This shield closes the fan end of a small enclosed motor and carries the rear bearing. Sizes run outward from its joint with the frame.

Frame: 95 mm bore; M5 screws at 30° and 150° on radius 55.5, at 270° on radius 54.5. It must fit one way only.

Bearing: 35 mm diameter, from 6 to 17. It slides, and carries 66 N radially. A 34.4 x 28 mm wave washer behind it needs 2 mm and pushes with 58 N.

Shaft seal: 28 mm, from 20 to 27.

Sheet cowl: M4 screws pointing at the axis, at 45° and every 90°, 9 out; inner face at radius 61.2 there. Air must pass its open corners, fingers must not.

The fan starts at 30. Coil ends, 88.6 mm across, stop 3.7 inside the joint.

Rotor gap 0.3 mm; hosing; -20 to 40 °C; 30,000 a year.

The bearing load is small, but its position decides whether the rotor keeps its 0.3 mm gap. The shield is die cast in A380, and the spigot, bearing pocket and seal seat are then turned in one chucking. The 94.95 mm spigot has 0.05 mm play, so it shifts the bearing by 0.025 mm at most.

The pocket floor lies at 19 mm, which leaves the washer its 2 mm. The washer presses outside the 28 mm seal seat, where the metal behind it is deep. A 20° lead-in helps the seal enter.

For 66 N a 3 mm end wall is enough, with six inner ribs from hub to rim.

The screw holes are cast, 5.5 mm at the head. That gives 0.25 mm of play round an M5 screw, so the 1 mm offset of the bottom one blocks every wrong position.

Four posts reach radius 61 at the cowl screws. Six ribs beside them, 2.5 mm thick at the root, break up the cowl's corner gaps against fingers and let air through. Two screw lugs do the same job.

The part in FreeCAD (millimetres):

```python
"""Fan shield."""

import FreeCAD as App
import Part
from FreeCAD import Vector
from math import cos, radians, sin, sqrt, tan

FOOT_B = 80
FOOT_C = 40
MID = FOOT_C + FOOT_B / 2
DRAFT, CORE_DRAFT, STOCK, WALL = 1.5, 3, 0.5, 3
TAP_DRILL = {4: 3.3, 5: 4.2}
RUN_OUT = 1.5
BARREL_R, HALF_L = 51.5, 52
FAN_BORE = 95
LUG_ANGLE = 30
LUG_CIRCLE = 111
LUG_REACH = 61
LUG_W = 12
LUG_INSET = 1  # of the fan end's bottom lug: it clears the cowl, and the shield takes its screws one way up only
SHIELD_H, SHIELD_LUG_H, RIM_R, RIM_H, CUP_R, BOSS_R = 27, 14, 52, 6, 50, 17
SPIGOT_H, SPIGOT_PLAY, HUB_R, HUB_Z, POCKET_Z = 4, 0.05, 21, 1, 17
BEARING_OD = 35
SEAL_OD = 28
SEAL_W = 7
SEAL_Z, SEAL_STOP_D, SEAL_LEAD = SHIELD_H - SEAL_W, 25, 0.8
WAVE_GAP = 2
COWL_T = 0.8
DENT_AT = 62
COWL_SCREW_Y = 141
GUARD_ANGLE = 17

AXIS = Vector(0, 0, 1)


def slope(degrees):
    return tan(radians(degrees))


def polar(r, degrees, z=0):
    return Vector(r * cos(radians(degrees)), r * sin(radians(degrees)), z)


def about_z(shape, degrees):
    return shape.rotated(Vector(0, 0, 0), AXIS, degrees)


def rounded_outline(points, radii):
    """Draws a polygon; radii rounds its corners, by their index."""
    corners = []
    for i, p in enumerate(points):
        radius = radii.get(i, 0)
        if not radius:
            corners.append((p,))
            continue
        back = (points[i - 1] - p).normalize()
        ahead = (points[(i + 1) % len(points)] - p).normalize()
        half = back.getAngle(ahead) / 2
        length = radius / tan(half)
        middle = (back + ahead).normalize() * (radius / sin(half) - radius)
        corners.append((p + back * length, p + middle, p + ahead * length))
    edges = []
    for i, corner in enumerate(corners):
        if len(corner) == 3:
            edges.append(Part.Arc(*corner).toShape())
        edges.append(Part.LineSegment(corner[-1], corners[(i + 1) % len(corners)][0]).toShape())
    return Part.Wire(edges)


def turned(points, radii=None):
    """Revolves an outline of (r, z) about Z."""
    outline = rounded_outline([Vector(r, 0, z) for r, z in points], radii or {})
    return Part.Face(outline).revolve(Vector(0, 0, 0), AXIS, 360)


def ring(outside, inside, z0, z1):
    return turned([(inside / 2, z0), (outside / 2, z0), (outside / 2, z1), (inside / 2, z1)])


def drafted_bar(x0, x1, width, radius, z, height, taper):
    """A bar along X with rounded corners, which narrows from z on; a negative height goes down."""
    sections = []
    for level, d in ((z, 0), (z + height, abs(height) * slope(taper))):
        w = width / 2 - d
        points = [Vector(x0 + d, -w, level), Vector(x1 - d, -w, level),
                  Vector(x1 - d, w, level), Vector(x0 + d, w, level)]
        radii = {i: radius - d for i in range(4)} if radius else {}
        sections.append(rounded_outline(points, radii))
    return Part.makeLoft(sections, True, True)


def boss(diameter, height, taper, top):
    """A drafted boss, or with a negative taper a core pin, that hangs below its top."""
    return Part.makeCone(diameter / 2 + height * slope(taper), diameter / 2, height, top - Vector(0, 0, height))


def tapped_hole(size, depth, mouth, inward):
    """What drill and tap take away from the mouth on."""
    core = TAP_DRILL[size] / 2
    return [Part.makeCylinder(size / 2, depth, mouth, inward),
            Part.makeCylinder(core, depth + RUN_OUT, mouth, inward)]


def lug_places(z):
    return [polar(LUG_CIRCLE / 2 - less, a, z)
            for a, less in ((LUG_ANGLE, 0), (180 - LUG_ANGLE, 0), (270, LUG_INSET))]


def lug_outline(place, inset, d, z):
    """The outline of a lug that points along X, drawn in by d; an inset lug has a flat end."""
    corner = 1.5
    draft = radians(DRAFT)
    sides = []
    for side in (1, -1):
        normal = Vector(sin(draft), side * cos(draft), 0)
        along = Vector(cos(draft), -side * sin(draft), 0)
        off = normal.dot(Vector(LUG_REACH + 1, place + side * LUG_W / 2, 0))
        root = normal * (off - d) + along * sqrt((BARREL_R - 3) ** 2 - (off - d) ** 2)
        off -= corner
        if inset:
            centre = normal * off + along * ((LUG_REACH - inset - corner - normal.x * off) / along.x)
            out = Vector(1, 0, 0)
        else:
            centre = normal * off + along * sqrt((LUG_REACH - corner) ** 2 - off ** 2)
            out = Vector(centre).normalize()
        middle = (normal + out).normalize()
        sides.append([root] + [centre + v * (corner - d) for v in (normal, middle, out)])
    (root_a, a1, a2, a3), (root_b, b1, b2, b3) = sides
    if inset:
        end = Part.LineSegment(a3, b3)
    else:
        end = Part.Arc(a3, (a3 + b3).normalize() * (LUG_REACH - d), b3)
    curves = [Part.LineSegment(root_a, a1), Part.Arc(a1, a2, a3), end, Part.Arc(b3, b2, b1),
              Part.LineSegment(b1, root_b), Part.LineSegment(root_b, root_a)]
    outline = Part.Wire([c.toShape() for c in curves])
    return outline.translated(Vector(0, 0, z))


def lug(angle, place, inset=0):
    height = SHIELD_LUG_H + STOCK
    solid = Part.makeLoft([lug_outline(place, inset, 0, -STOCK),
                           lug_outline(place, inset, height * slope(DRAFT), SHIELD_LUG_H)], True, True)
    return about_z(solid, angle)


def within(points):
    """The solid between Z and a line of (r, z)."""
    return turned([(0, points[0][1]), *points, (0, points[-1][1])])


COWL_THREAD = 8


def shield_casting(bore, pocket_z):
    spigot, pocket, seal, stop = bore / 2, BEARING_OD / 2, SEAL_OD / 2, SEAL_STOP_D / 2
    shield = turned([(RIM_R, -STOCK), (RIM_R - 0.3, RIM_H), (CUP_R, RIM_H + 1), (CUP_R - 1, SHIELD_H - 4.5), (BOSS_R + 1.5, SHIELD_H - 2),
                     (BOSS_R, SHIELD_H), (seal - 0.3, SHIELD_H), (seal - 0.7, SEAL_Z + STOCK), (stop - 0.6, SEAL_Z + STOCK),
                     (stop - 0.3, pocket_z - STOCK), (pocket - 1, pocket_z - STOCK), (pocket - 0.3, HUB_Z), (HUB_R, HUB_Z),
                     (HUB_R + 0.8, SHIELD_H - 2.3 - WALL), (spigot - 3, SHIELD_H - 4.2 - WALL), (spigot - 2, -SPIGOT_H),
                     (spigot + 0.3, -SPIGOT_H), (spigot + 0.6, -STOCK)], {1: 1, 3: 3.5, 4: 1, 5: 0.8, 13: 1.5, 14: 1.5})

    # ribs
    x0, x1, z = HUB_R - 0.5, spigot - 1.5, SHIELD_H - 6
    rib = drafted_bar(x0, x1, 2.8, 0, z, -7, CORE_DRAFT)
    rib = rib.fuse(Part.makeBox(x1 - x0, 2.8, 1, Vector(x0, -1.4, z)))
    shield = shield.fuse([about_z(rib, LUG_ANGLE + 60 * i) for i in range(6)]).removeSplitter()

    shield = shield.cut([boss(13.5, SHIELD_H - SHIELD_LUG_H, -CORE_DRAFT, p) for p in lug_places(SHIELD_H)])
    height = polar(LUG_CIRCLE / 2, LUG_ANGLE).y
    added = [lug(0, height), lug(180, -height), lug(270, 0, LUG_INSET)]

    # posts for the cowl screws, with ribs beside them, which keep fingers out of the cowl's corners
    reach = DENT_AT - COWL_T
    post = drafted_bar(reach - 13.5, reach, 8.4, 1.5, -STOCK, SHIELD_LUG_H + STOCK, 1)
    guard = drafted_bar(LUG_REACH - 13, LUG_REACH, 2.5, 1, -STOCK, SHIELD_LUG_H + STOCK, 1)
    for a in range(45, 360, 90):
        added.append(about_z(post, a))
        for angle in (a - GUARD_ANGLE, a + GUARD_ANGLE):
            if abs(angle % 120 - LUG_ANGLE) > 10:
                added.append(about_z(guard, angle))
    shield = shield.fuse(added).removeSplitter()

    return shield.cut([boss(5.5, SHIELD_LUG_H + STOCK, 2, p) for p in lug_places(SHIELD_LUG_H)])


def bearing_pocket(pocket_z):
    """(r, z) of the pocket, H7, and of the wall between it and the seal, from the inside."""
    pocket, stop = BEARING_OD / 2, SEAL_STOP_D / 2
    return [(pocket + 1, HUB_Z - 0.5), (pocket, HUB_Z + 0.5), (pocket, pocket_z), (stop, pocket_z), (stop, SEAL_Z)]


SEAL_SEAT = [(SEAL_OD / 2, SEAL_Z), (SEAL_OD / 2, SHIELD_H - SEAL_LEAD), (SEAL_OD / 2 + SEAL_LEAD * slope(20), SHIELD_H)]


def machined_shield(bore, pocket_z):
    shield = shield_casting(bore, pocket_z)
    shield = shield.cut(ring(140, bore - SPIGOT_PLAY, -SPIGOT_H - 1, 0))
    return shield.cut(within(bearing_pocket(pocket_z) + SEAL_SEAT))


shield = machined_shield(FAN_BORE, POCKET_Z + WAVE_GAP)
for a in range(45, 360, 90):
    mouth = polar(DENT_AT - COWL_T, a, COWL_SCREW_Y - MID - HALF_L)
    shield = shield.cut(tapped_hole(4, COWL_THREAD, mouth, polar(-1, a)))

result = shield.removeSplitter()
Part.show(result)
```
